- Trim for the top of a toy robot's left boot. It looks like a turned-down cuff and closes the boot's top round the leg.
- Datum: the middle of the boot's shaft, at the floor; x points outward, y back.
- The boot is cut off by a plane that passes 28 mm above the datum and rises 24° outward. The shaft there is about 28 mm wide and 29 mm fore and aft.
- Inside the rim, on the outer side, is a ledge 3 mm thick with two 2.5 mm holes at x = 8, y = ±5.2.
- The leg, 10 mm wide and 8 mm thick, rises from an ankle axis at x = −4.2, height 20. It leans 5° inward as it rises and is turned 5° to the boot. From there it tilts up to 8° in the dance, and 12° either way, to its stops, when the toy is lifted. Its foot, 10.8 × 8 mm, is passed down through the cuff at assembly.
- Indoor toy, child's handling; it must not come off, even under the 70 N pull of a toy's safety test. An arm forced down can press on it with about 10 N.
- 100,000 a year.

The cuff is pressed with little, at most a forced arm's 10 N, which passes straight down to the boot's rim. Mainly it has to stay on under the 70 N pull, which only the bond holds, and keep clear of the leg. It is an ABS injection moulding, a 5 mm high cap with 1.7 mm walls, open underneath. At 28.6 × 29.6 mm it follows the shaft's outline, and its underside lies on the 24° cut.

Two pegs reach through the ledge and 0.4 mm beyond. They are about 2.4 mm across in the 2.5 mm holes, which leaves room for the bond, and they fix the cuff's position while it sets. The pegs alone are not enough: 70 N at the inner edge would lever on them with about 350 N. So solvent cement goes round the rim too, where some 80 mm² touches; the same pull brings about 3 MPa there, and a sound solvent weld in ABS holds 5 MPa or more.

The opening is 15 × 9.6 mm with 1 mm corners and is turned 5° with the leg. The extra width lies across the toy, where the leg tilts; fore and aft 0.8 mm a side is enough. The leg clears the opening in the dance, and by about 0.3 mm at the 12° stops when the toy is lifted. The stops set the width and the corners: in a 14.6 mm opening with 2 mm corners the leg's square back edges would meet the corners at about 11°, overlap them by 0.2 mm at the stops and pry at the bond. The foot passes through the same opening.

The top is dished 2.2 mm and its edge is rounded 1.3 mm. A raised cross stitch decorates one corner.

The part in FreeCAD (millimetres):

```python
"""Left cuff, placed about the ankle: the boot's datum lies at (4.2, 0, -20), and the boot is turned 5 degrees about Z."""

import FreeCAD as App
import Part
from FreeCAD import Vector
import math

DRAFT = 0.8
LEG_T = 8
ANKLE_Z = 20
PEG_D = 2.4
BOOT_OUT = 4.2
TOE_OUT = 5
CUFF_Z, CUFF_SLOPE, CUFF_H, CUFF_X, CUFF_Y, CUFF_R, CUFF_T = 28, 24, 5, 14.3, 14.8, 11.5, 1.7
CUFF_DISH, CUFF_DISH_R, STITCH_TURN = 2.2, 22, -50
CUFF_PEGS = [(8, 5.2), (8, -5.2)]
LEDGE_T = 3


def polar(radius, angle, about=(0, 0)):
    return about[0] + radius * math.cos(math.radians(angle)), about[1] + radius * math.sin(math.radians(angle))


def profile(outline, z, inset=0):
    """The wire of a rounded rectangle (x, y, width, height, radius) at z, with every side moved inward by inset."""
    x, y, width, height, radius = outline
    u, v = width / 2 - radius, height / 2 - radius
    corners = []
    for k, (i, j) in enumerate(((1, 1), (-1, 1), (-1, -1), (1, -1))):
        about = (x + i * u, y + j * v)
        corners.append([Vector(*polar(radius - inset, 90 * k + turn, about), z) for turn in (0, 45, 90)])
    edges = []
    for k, (start, middle, end) in enumerate(corners):
        edges.append(Part.LineSegment(corners[k - 1][2], start).toShape())
        edges.append(Part.Arc(start, middle, end).toShape())
    return Part.Wire(edges)


def rise(outline, z0, z1, draft=DRAFT, inset=0):
    """An (x, y) outline drawn along Z; it narrows toward z1."""
    lean = (z1 - z0) * math.tan(math.radians(draft))
    return Part.makeLoft([profile(outline, z0, inset), profile(outline, z1, inset + lean)], True, True)


def peg(start, length, d, draft):
    """A round peg, pointing down, with a lead-in at its end."""
    down = Vector(0, 0, -1)
    neck = length - 0.4
    r = d / 2 - neck * math.tan(math.radians(draft))
    post = Part.makeCone(d / 2, r, neck, start, down)
    tip = Part.makeCone(r, r - 0.4 * math.tan(math.radians(40)), 0.4, start + down * neck, down)
    return post.fuse(tip)


def above(plane, offset=0):
    """A block that fills the space above a plane."""
    return Part.makeBox(120, 120, 60, Vector(-60, -60, offset)).transformed(plane.toMatrix())


CUFF_PLANE = App.Placement(Vector(0, 0, CUFF_Z), App.Rotation(Vector(0, 1, 0), -CUFF_SLOPE))
BOOT_ON_ANKLE = App.Placement(Vector(BOOT_OUT, 0, -ANKLE_Z), App.Rotation(Vector(0, 0, 1), TOE_OUT))  # the left boot, whose toe turns out
ANKLE_IN_BOOT = BOOT_ON_ANKLE.inverse()

CUFF = (0, 0, 2 * CUFF_X, 2 * CUFF_Y, CUFF_R)
CUFF_TOP = CUFF_PLANE * App.Placement(Vector(0, 0, CUFF_H * polar(1, CUFF_SLOPE)[0]), App.Rotation())
STITCH_AT = polar(CUFF_R - 0.2, STITCH_TURN, (CUFF_X - CUFF_R, CUFF_R - CUFF_Y))
STITCH = App.Placement(
    Vector(*STITCH_AT, CUFF_Z + STITCH_AT[0] * math.tan(math.radians(CUFF_SLOPE)) + CUFF_H / 2),
    App.Rotation(Vector(0, 0, 1), STITCH_TURN),
)


def cuff_dish(grow=0.0):
    """The cutter for the hollow in front of the leg."""
    centre = CUFF_TOP.multVec(Vector(2, -3.4, CUFF_DISH_R - CUFF_DISH))
    return Part.makeSphere(CUFF_DISH_R + grow, centre, Vector(0, -1, 0))


def stitch_bar(reach, low, high):
    """The slanting bar of the cross stitch on a cuff."""
    corners = [Vector(-0.9, y, y / 3 + z) for y, z in ((-2.7, low), (2.7, low), (2.7, high), (-2.7, high))]
    side = Part.Face(Part.makePolygon(corners + corners[:1]))
    return side.extrude(Vector(reach + 0.9, 0, 0)).transformed(STITCH.toMatrix())


def cuff():
    hollow = rise(CUFF, 15, 45, DRAFT, CUFF_T - 0.2)
    hollow = hollow.cut(above(CUFF_TOP, -CUFF_T)).cut(cuff_dish(CUFF_T))

    pegs = []
    for x, y in CUFF_PEGS:
        rim = CUFF_Z + x * math.tan(math.radians(CUFF_SLOPE))
        post = peg(Vector(x, y, rim + CUFF_H), CUFF_H + LEDGE_T + 0.4, PEG_D + 0.1, 0.5)
        pegs.append(post.cut(above(CUFF_TOP, -CUFF_T / 2)).cut(cuff_dish(CUFF_T / 2)))

    band = rise(CUFF, 15, 45, DRAFT, -0.2).cut(above(CUFF_TOP))
    top = max(band.Faces, key=lambda f: f.CenterOfMass.z)
    band = band.makeFillet(1.3, top.Edges)
    stitch = Part.makeBox(2, 1.7, CUFF_H + 1.6, Vector(-1, -0.85, -(CUFF_H + 1.6) / 2)).transformed(STITCH.toMatrix())
    band = band.fuse(stitch).fuse(stitch_bar(0.9, -0.85, 0.85)).removeSplitter()
    band = band.common(above(CUFF_PLANE))
    band = band.cut(cuff_dish()).cut(hollow)
    leg = Part.Face(profile((-0.6, 0, 15, LEG_T + 1.6, 1), -5)).extrude(Vector(0, 0, 30))
    band = band.cut(leg.transformed(ANKLE_IN_BOOT.toMatrix()))  # centred on the leg, and clears its square back edges at the ankle's stops
    for post in pegs:
        band = band.fuse(post)
    return band.removeSplitter()


shape = cuff()

result = shape.transformed(BOOT_ON_ANKLE.toMatrix())
Part.show(result)
```
